A vacuum oven's chamber stands on two flexible sheet supports. When hot it grows 0.5 mm between them. This part makes the front support rigid lengthwise, so that the growth goes to the rear and the door's seal face stays put.

Datum: the front support's front face and underside, on the chamber's centre line.

- The support is an L of 2 mm stainless sheet with a 2 mm inside bend radius. Its foot runs back to y 45.
- The chamber's underside is at height 74.5. A weld bead fills the corner where the support meets it.
- A 20 mm washer lies 3 mm below the underside, centred at y 120.
- Two insulation slabs close in from left and right at heights 46.5 to 71.5. A gap between them leaks heat.
- If the oven is tipped, the 20 kg chamber pushes lengthwise with about 200 N.
- The chamber reaches 150 °C. We need 500 a year.

Left alone, the front support would bend as easily as the rear one, and the two would share the growth. The seal face would then creep forward by about 0.25 mm at every heating. A triangulated plate between support, foot and chamber stops that.

The gusset is 2 mm stainless 304, laser cut flat and welded in. It meets the chamber along 94 mm, the upright along 64.5 mm and the foot along 37 mm. The long edge is at the top, where the chamber's push comes in: 200 N over 94 × 2 mm is about 1 MPa. It ends at y 100, 10 mm short of the washer. The plate is stressed most at the foot: even if it took the whole push alone, 200 N × 72.5 mm on a section of 37 × 2 mm is about 32 MPa, and 304 yields at about 140 MPa when hot.

Thickness is governed by heat, not strength. At 2 mm the insulation slabs nearly meet, and little steel conducts downwards.

Both corners against the upright are cut off by 4 mm. The lower cut clears the support's bend and the upper one its weld bead, so all three edges seat fully.

The part in FreeCAD (millimetres):

```python
"""Support gusset, drawn flat.

X runs back from the support's front face and Y up from its underside.
The chamber's centre line is at Z = 1, the middle of the sheet.
"""

import FreeCAD as App
import Part
from FreeCAD import Vector

T = 1.5
FOOT_H = 16
FLOOR = FOOT_H + T
CZ = 201.5
ROOM = 203
WALL = 5
SHELL = ROOM + 2 * WALL
SUPPORT_T = 2
SUPPORT_FOOT = 45
GUSSET_L = 100
PAD_T = 3
SUPPORT_H = CZ - SHELL / 2 - FLOOR - PAD_T

t, nick = SUPPORT_T, 4
outline = Part.makePolygon([
    Vector(t, t + nick, 0),
    Vector(t + nick, t, 0),
    Vector(SUPPORT_FOOT - t, t, 0),
    Vector(GUSSET_L, SUPPORT_H, 0),
    Vector(t + nick, SUPPORT_H, 0),
    Vector(t, SUPPORT_H - nick, 0),
    Vector(t, t + nick, 0),
])
gusset = Part.Face(outline).extrude(Vector(0, 0, t))

result = gusset
Part.show(result)
```
